- Function: first gear stage of a robot's turning axis, between a motor's pinion and a hollow shaft.
- Pinion: 21 teeth, module 2.5, 20°, on an axis 167.5 mm from the shaft's. Its teeth span z 181 to 210 above the reducer's output face.
- Shaft: ground seat of 130.07 mm up to z 210, starting from a shoulder at z 183. A key 6 wide stands 2.5 mm out of it.
- The housing leaves a radius of 150 mm and closes at z 212.
- Peak torque at the shaft about 260 N m; speed up to 820 rpm; gear oil.
- Low backlash matters, since the arm is over 3 m long.
- 1,000 wheels a year; hardened teeth are finished by an outside firm.

With the pinion and the centre distance given, the wheel has 2 x 167.5 / 2.5 − 21 = 113 teeth and a tip circle of 287.5, which clears the housing by about 6 mm.

The teeth are 25 wide and lie 2 mm inside the pinion's at both ends, so a small axial error costs no contact. Peak load is 260 / 0.141 = 1.8 kN, or about 30 MPa over width times module before the tooth's form factor. A plain solid ring is therefore enough.

It starts as a forged and tempered ring of 42CrMo4, then is turned, keyed and hobbed. Only the teeth are induction hardened. Honing takes 0.06 mm off each tooth's thickness, which makes 0.125 mm of backlash with the pinion. The bore is ground to 130.00 and shrunk onto the seat with 0.07 mm of interference. A keyway 2.8 deep clears the key's top.

CAD program (FreeCAD, mm):

```python
"""A1 wheel."""

import math
import FreeCAD as App
import Part
from FreeCAD import Vector

MODULE = 2.5
A1_WHEEL = 113
A1_WHEEL_Z = (183, 208)  # from the reducer's output face
A1_BEARING = (120, 150, 16)
BACKLASH = 0.025
WHEEL_KEY = (6, 6, 14)
KEY_DEPTHS = (3.5, 2.8)


def polar(r, angle):
    return r * math.cos(math.radians(angle)), r * math.sin(math.radians(angle))


def gear_outline(module, teeth, z):
    """Involute teeth of 20 degrees, one of them on +X."""
    pitch = module * teeth / 2
    base, root, tip = pitch * math.cos(math.radians(20)), pitch - 1.25 * module, pitch + module
    involute = lambda r: math.tan(math.acos(base / r)) - math.acos(base / r)
    half = lambda r: math.degrees(module * (math.pi / 2 - BACKLASH) / (2 * pitch) + involute(pitch) - involute(r))
    at = lambda r, side, k: Vector(*polar(r, 360 * k / teeth + side * half(r)), z)
    middle, edges = (root + tip) / 2, []
    for k in range(teeth):
        edges += [
            Part.Arc(at(root, -1, k), at(middle, -1, k), at(tip, -1, k)).toShape(),
            Part.LineSegment(at(tip, -1, k), at(tip, 1, k)).toShape(),
            Part.Arc(at(tip, 1, k), at(middle, 1, k), at(root, 1, k)).toShape(),
            Part.LineSegment(at(root, 1, k), at(root, -1, k + 1)).toShape(),
        ]
    return Part.Face(Part.Wire(edges))


w0, w1 = A1_WHEEL_Z
wheel_seat = A1_BEARING[0] + 10
seat_r, edge = wheel_seat / 2, 1

wheel = gear_outline(MODULE, A1_WHEEL, w0).extrude(Vector(0, 0, w1 - w0))

# bore, chamfered at both ends
points = [(0, w0), (seat_r + edge, w0), (seat_r, w0 + edge), (seat_r, w1 - edge), (seat_r + edge, w1), (0, w1), (0, w0)]
profile = Part.Face(Part.makePolygon([Vector(x, 0, z) for x, z in points]))
wheel = wheel.cut(profile.revolve(Vector(0, 0, 0), Vector(0, 0, 1), 360))

# keyway
wheel = wheel.cut(Part.makeBox(seat_r + KEY_DEPTHS[1], WHEEL_KEY[0], w1, Vector(0, -WHEEL_KEY[0] / 2, 0)))

result = wheel
Part.show(result)
```
